In a robot's forearm, a round opening of 62 mm lets a long driver reach the screws of the joint behind it. A flat cover plate, 1.5 mm thick and 80 × 69 mm with 10 mm corners, closes it afterwards, and the gasket seals that plate against splashes. Measured from the opening's centre, four M3 screws stand at ±35 mm along the plate's length and ±14 mm across it. The plate lies in a milled recess 0.5 mm larger all round. Traces of grease may reach the seal. One is fitted per robot, 600 a year.

The plate is thin and has only four screws, so the gasket must seal at low pressure and keep an even thickness. Nitrile sheet 1 mm thick stands grease, and is meant to be squeezed to about 0.85 mm. The plate does that near its screws, but not at the middle of the long sides. There an even squeeze takes about 0.6 N/mm² in rubber of 60 Shore A, which on two lands 3.5 mm wide is 4.2 N per millimetre of length. Over the 70 mm between screws, that load would bow the aluminium plate by 5 × 4.2 × 70⁴ / (384 × 70 000 × 19.4) = 1 mm, against a squeeze of only 0.15 mm.

Fitted dry, the gasket would let splashes in at the long sides. So it is bedded in oil-resistant silicone flange sealant: a bead about 1 mm thick on both faces, all round the opening and inside the screws. Such a bead has a section of 0.8 mm², and spreads over the 3.5 mm land to a film of 0.8 / 3.5 = 0.2 mm, enough to fill the 0.15 mm that the plate can fail to squeeze. Whenever the plate has been off, the old sealant is cleaned away and fresh beads are laid.

The outline is the plate's own, 80 × 69 mm with 10 mm corners, so the recess places both. The hole is the full 62 mm of the opening. The land is then narrowest at the middle of the long sides, (69 − 62) / 2 = 3.5 mm; any larger hole would thin it further.

Four 3.4 mm holes let the screws through and hold the gasket while the plate is offered up. A steel-rule die cuts outline, opening and holes in one stroke.

The part in CadQuery (millimetres):

```python
"""Throat gasket."""

import cadquery as cq

PLATE_GASKET = (1, 0.85)  # nitrile sheet, free and squeezed
CLEARANCE = {3: 3.4, 4: 4.5, 5: 5.5, 8: 9, 10: 11}


def grid_of(xs, ys):
    return tuple((x, y) for x in xs for y in ys)


THROAT_BORE, THROAT_PLATE = 62, (80, 69, 1.5)
THROAT_POINTS = grid_of((-35, 35), (-14, 14))

# Bedded in silicone flange sealant on both faces: the plate is too limp to squeeze it midway between the screws
thickness = PLATE_GASKET[0]

result = (
    cq.Workplane("XY")
    .rect(THROAT_PLATE[0], THROAT_PLATE[1])
    .extrude(thickness)
    .edges("|Z")
    .fillet(10)
    .faces(">Z")
    .workplane(origin=(0, 0, thickness))
    .pushPoints(THROAT_POINTS)
    .hole(CLEARANCE[3])
    .faces(">Z")
    .workplane(origin=(0, 0, thickness))
    .hole(THROAT_BORE)
)
```
